To slow a toy tank's layshaft to a quarter of the speed of a nylon 10-tooth pinion (module 0.6, 20°, shift +0.3, axis 15 mm away), a gear is needed on a 2.2 mm seat, which its knurl raises to 2.35 mm, that runs 5.4 mm back from a collar. Counted from that collar, the pinion's teeth cover 1.4 to 6.2 mm, and a wheel of 13 mm radius on the same axis as the pinion starts at 6.2 mm. The deck's underside passes 11.2 mm above the shaft, with a slot 16 mm wide from 1.1 to 6.4 mm. The gear carries 48 mN m at a stall and normally turns at about 420 rpm in grease; 100,000 a year.

A quarter of the speed means 40 teeth, with a shift of −0.3 to suit the pinion. Their tips reach 12.4 mm from the shaft, higher than the deck's underside, so the toothed rim has to lie within the slot. I place it from 2.1 to 5.4 mm: inside the slot, fully on the pinion, and 0.8 mm short of the large wheel.

Acetal is my choice because the pinion is nylon, and unlike plastics wear each other less than like ones. The load is only 48 / 12 = 4 N, for which 3.3 mm of face is plenty.

Grip on the thin shaft matters more. The hub, 5.6 mm across, therefore runs on to the collar and uses the whole 5.4 mm seat. Its bore is 2.19 mm, so the knurl cuts in while the plastic is hardly stretched, and a 0.3 mm chamfer starts it straight. A 1.6 mm web keeps the moulding even.

The model, in FreeCAD:

```python
"""Spur gear, about the z axis. The collar's face is at z = -20.8, and the seat runs from it toward +z."""

import math
import FreeCAD as App
import Part
from FreeCAD import Vector

RIB = 1.2
DRAFT = 0.6  # degrees, on walls, ribs and bosses
PRESS = 0.01  # a plastic bore is this much smaller than its seat: the knurl cuts splines that carry the torque, and the hub is hardly stretched
MODULE, PRESSURE_ANGLE, BACKLASH, SHIFT = 0.6, 20, 0.1, 0.3
SPUR_TEETH = 40
BORE_LEAD_IN = 0.3
WEB_T = 1.6
SPUR_NOSE, SPUR_FROM, SPUR_TO, SPUR_HUB_D = -20.8, -18.7, -15.4, 5.6
SHAFT_D = 2
SEAT_RISE = 0.2
SIDES = (-1, 1)


def post(x, y, d, root, tip, draft=DRAFT):
    """A round boss or core pin, d across at its tip and drafted toward its root."""
    height = abs(tip - root)
    return Part.makeCone(d / 2 + math.tan(math.radians(draft)) * height, d / 2, height,
                         Vector(x, y, root), Vector(0, 0, tip - root))


def pin(x, y, d, z0, z1):
    """A straight hole or peg."""
    return Part.makeCylinder(d / 2, abs(z1 - z0), Vector(x, y, min(z0, z1)))


def gear_outline(teeth, shift, addendum=1.0, dedendum=1.25):
    """Involute teeth, the first of them on +x."""
    alpha = math.radians(PRESSURE_ANGLE)
    pitch = MODULE * teeth / 2
    base, root, tip = pitch * math.cos(alpha), pitch + MODULE * (shift - dedendum), pitch + MODULE * (shift + addendum)
    thick = MODULE * (math.pi / 2 + 2 * shift * math.tan(alpha)) - BACKLASH

    def flank(r, way, middle=0.0):
        lean = math.acos(min(base / r, 1))
        turn = middle + way * (thick / 2 / pitch + math.tan(alpha) - alpha - math.tan(lean) + lean)
        return Vector(r * math.cos(turn), r * math.sin(turn), 0)

    radii = [max(base, root) + (tip - max(base, root)) * f for f in (0, 0.4, 1)]
    half = math.pi / teeth
    tooth = []
    if root < base:
        tooth.append(Part.LineSegment(flank(root, -1), flank(base, -1)))
    tooth.append(Part.Arc(*[flank(r, -1) for r in radii]))
    tooth.append(Part.Arc(flank(tip, -1), Vector(tip, 0, 0), flank(tip, 1)))
    tooth.append(Part.Arc(*[flank(r, 1) for r in reversed(radii)]))
    if root < base:
        tooth.append(Part.LineSegment(flank(base, 1), flank(root, 1)))
    tooth.append(Part.Arc(flank(root, 1), Vector(root * math.cos(half), root * math.sin(half), 0),
                          flank(root, -1, 2 * half)))
    edges = [curve.toShape().rotated(Vector(0, 0, 0), Vector(0, 0, 1), 360 * k / teeth)
             for k in range(teeth) for curve in tooth]
    return Part.Face(Part.Wire(edges))


def rim_bore(teeth):
    return MODULE * (teeth - 3) - 2 * RIB


def gear_wheel(teeth, z0, z1, hub_d):
    """A moulded wheel with a web in its middle, between rim and hub."""
    middle = (z0 + z1) / 2
    outline = gear_outline(teeth, -SHIFT).translated(Vector(0, 0, z0))
    wheel = outline.extrude(Vector(0, 0, z1 - z0))
    for way, face in zip(SIDES, (z0, z1)):
        wheel = wheel.cut(post(0, 0, rim_bore(teeth), face, middle + way * WEB_T / 2))
        wheel = wheel.fuse(post(0, 0, hub_d, middle, face))
    return wheel.removeSplitter()


gear = gear_wheel(SPUR_TEETH, SPUR_FROM, SPUR_TO, SPUR_HUB_D)
gear = gear.fuse(post(0, 0, SPUR_HUB_D - 0.1, SPUR_FROM, SPUR_NOSE))
gear = gear.cut(pin(0, 0, SHAFT_D + SEAT_RISE - PRESS, SPUR_NOSE, SPUR_TO)).removeSplitter()
nose_edges = [e for e in gear.Edges if e.CenterOfMass.z < SPUR_NOSE + 0.01]
gear = gear.makeChamfer(BORE_LEAD_IN, [min(nose_edges, key=lambda e: e.Length)])

result = gear
Part.show(result)
```
